We need the outer skin of a robot's cargo door, which slides down 280 mm to open. 1,000 a year, indoors, seen by every guest.

Heights are from the floor, y from the robot's centre, rearward. Shut, it covers z 558 to 925, with its face at y -220, corners of 65 radius and side seams at y -155. The cap above follows its top edge: level between x ±173, then down to z 908 at x ±188.

It is carried by an aluminium sheet behind it: front face y -212.4, rear face y -210.5, z 564 to 890, M3 holes at x 0 and ±110, z 580 and 878, screwed from behind. A soft safety edge hangs behind the door's top from z 914 up, its front at y -214.5; the shut door must cover it. Parcels slide along the sheet's rear face and mustn't catch above it. Guests may pull the top edge with 100 N.

The door's shape, with round corners and a stepped top, and its yearly number suit a moulding in ABS, 3 mm thick.

The top edge has no flange. Its inner face lies at y -217, so it rises 2.5 mm in front of the safety edge. Stiffness has to come from the sheet behind, so six upright ribs bear on it, and the screws carry the guest's pull into it. They end just over the sheet's top edge. From there up the 3 mm wall can take the pull alone: 100 N at 33 mm, spread over 80 mm of width, bends it to 28 MPa, and ABS yields at about 40.

One level rib just over the sheet's top edge closes the gap there, flush with the sheet's rear face, so that a parcel finds no ledge as the door opens. As it shuts, the rib's own top would be a ledge 6.5 mm deep. Ramps on the upright ribs would push a wide parcel back, but the 48 mm bays between them could still catch a corner or a narrow parcel. So one ABS strip makes an unbroken ramp across the cargo space, x ±153, and follows the door round into its corners. It is 6.4 deep at the rib and runs out 18 above it, 3.5 below the safety edge. Moulded on solid, it would sink the visible face, so it is made by itself and bonded to rib and wall with two-part acrylic adhesive. Along the bottom a flange reaches 11.5 in from the face and covers the sheet's lower edge.

Six bosses of 8 mm take heat-set M3 inserts, since the door may come off for repair more than once. Their holes are 5 deep and leave 2.6 mm to the visible face.

The part in CadQuery (millimetres):

```python
"""Door. Its top edge has no flange: it rises in front of the safety edge from seam to seam."""

import math
import cadquery as cq


def tan(degrees):
    return math.tan(math.radians(degrees))


FAR = 260  # clear of the outline
GA14 = 1.9
HALF_W, HALF_D, CORNER_R, HEIGHT = 199, 220, 65, 1000
CORNER_X, CORNER_Y = HALF_W - CORNER_R, HALF_D - CORNER_R
WALL = 3
DRAFT = 0.6
BOSS_DRAFT = 1
RIB = 1.8
DOOR_Z0 = 558
DOOR_Z1 = 925
DOOR_FLANGE = 11.5
SHOULDER_Z, NOTCH_X0, NOTCH_X1 = 908, 173, 188  # the door's top edge steps down to the side seam
RAMP_X, RAMP_H = 153, 18  # half the cargo space's width, and the height in which the ramp runs out
FLANGE_SIDE = 180
YOKE_Z = (564, 890)
YOKE_Y = -210.5
YOKE_SCREWS = [(x, z) for z in (580, 878) for x in (-110, 0, 110)]
DOOR_RIB_X = (-125, -75, -25, 25, 75, 125)


def plan(inset=0):
    """The outline from above: a rounded rectangle."""
    r = CORNER_R - inset
    return cq.Sketch().rect(2 * (CORNER_X + r), 2 * (CORNER_Y + r)).vertices().fillet(r)


def prism(inset, z0, z1):
    """The outline, extruded from z0 to z1."""
    return cq.Workplane("XY", origin=(0, 0, z0)).placeSketch(plan(inset)).extrude(z1 - z0)


def rib(a, b, high):
    """A drafted rib whose root runs from a to b, and which rises to the back."""
    run, tip = cq.Vector(*b) - cq.Vector(*a), RIB / 2 - high * tan(DRAFT)
    return (
        cq.Workplane(cq.Plane(origin=a, xDir=(0, 1, 0), normal=run.toTuple()))
        .polyline([(0, -RIB / 2), (high, -tip), (high, tip), (0, RIB / 2)])
        .close()
        .extrude(run.Length)
    )


def wrap(inset, z0, z1, past=0):
    """A solid that covers the front with both corners, drafted top and bottom."""
    rise = (FAR - CORNER_Y) * tan(DRAFT)
    y = past - CORNER_Y
    side = (
        cq.Workplane("YZ")
        .polyline([(y, z0), (-FAR, z0 + rise), (-FAR, z1 - rise), (y, z1)])
        .close()
        .extrude(FAR, both=True)
    )
    return prism(inset, z0 - 1, z1 + 1).intersect(side)


def inside_flanges(inset):
    return prism(inset, 0, HEIGHT)


def door_outline(grow):
    """The door from the front: its top corners step down to the side seam."""
    x = grow * 0.45
    half = [
        (FAR, DOOR_Z0 - 20),
        (FAR, SHOULDER_Z + grow),
        (NOTCH_X1 + x, SHOULDER_Z + grow),
        (NOTCH_X0 + x, DOOR_Z1 + grow),
    ]
    return half + [(-u, v) for u, v in half[::-1]]


def door_skin():
    deep = CORNER_R + 2
    outline = (
        cq.Workplane("XZ", origin=(0, -HALF_D - 1, 0))
        .polyline(door_outline(-deep * tan(DRAFT)))
        .close()
        .workplane(offset=-(deep + 1))
        .polyline(door_outline(0))
        .close()
        .loft(ruled=True)
    )
    return (
        wrap(0, DOOR_Z0, DOOR_Z1 + 20)
        .edges("(not |Z) and (not >Y)")
        .fillet(2.5)
        .intersect(outline)
    )


root, seat, top = 2 - HALF_D, YOKE_Y - GA14, YOKE_Z[1] + RIB

# the uprights bear on the aluminium sheet (YOKE); the level one closes the gap over it
ribs = rib((-FLANGE_SIDE, root, top), (FLANGE_SIDE, root, top), CORNER_R / 2).cut(inside_flanges(HALF_D + YOKE_Y))
for x in DOOR_RIB_X:
    ribs = ribs.union(rib((x, root, DOOR_Z0), (x, root, top), seat - root))

bosses = (
    cq.Workplane("XZ", origin=(0, seat, 0))
    .pushPoints(YOKE_SCREWS)
    .circle(8 / 2)
    .extrude(8, taper=-BOSS_DRAFT)
)
inserts = (  # for M3 heat-set inserts
    cq.Workplane("XZ", origin=(0, seat, 0))
    .pushPoints(YOKE_SCREWS)
    .circle(4 / 2)
    .extrude(5)
)
room = wrap(WALL, DOOR_Z0 + WALL, DOOR_Z1 + 20, past=1).cut(ribs).cut(bosses).union(inserts)

# a strip made by itself, which leads parcels back over the level rib; drawn a little into rib and wall, to join them
foot, deep = top + RIB / 2 - 0.2, HALF_D + YOKE_Y - 0.1
slope = (
    cq.Workplane("XY")
    .placeSketch(
        *[
            plan(deep - h * (deep - WALL) / RAMP_H).moved(cq.Location(cq.Vector(0, 0, foot + h)))
            for h in (-1, RAMP_H + 2)
        ]
    )
    .loft(ruled=True)
)
ramp = (
    prism(WALL - 1, foot, foot + RAMP_H + 1)
    .cut(slope)
    .intersect(
        cq.Workplane("XY")
        .box(2 * RAMP_X, FAR - CORNER_Y, HEIGHT, centered=(True, False, False))
        .translate((0, -FAR, 0))
    )
)

door = (
    door_skin()
    .cut(room)
    .cut(inside_flanges(DOOR_FLANGE))
    .union(ramp)  # bonded in after moulding: the mould is cut without it
)

result = door
```
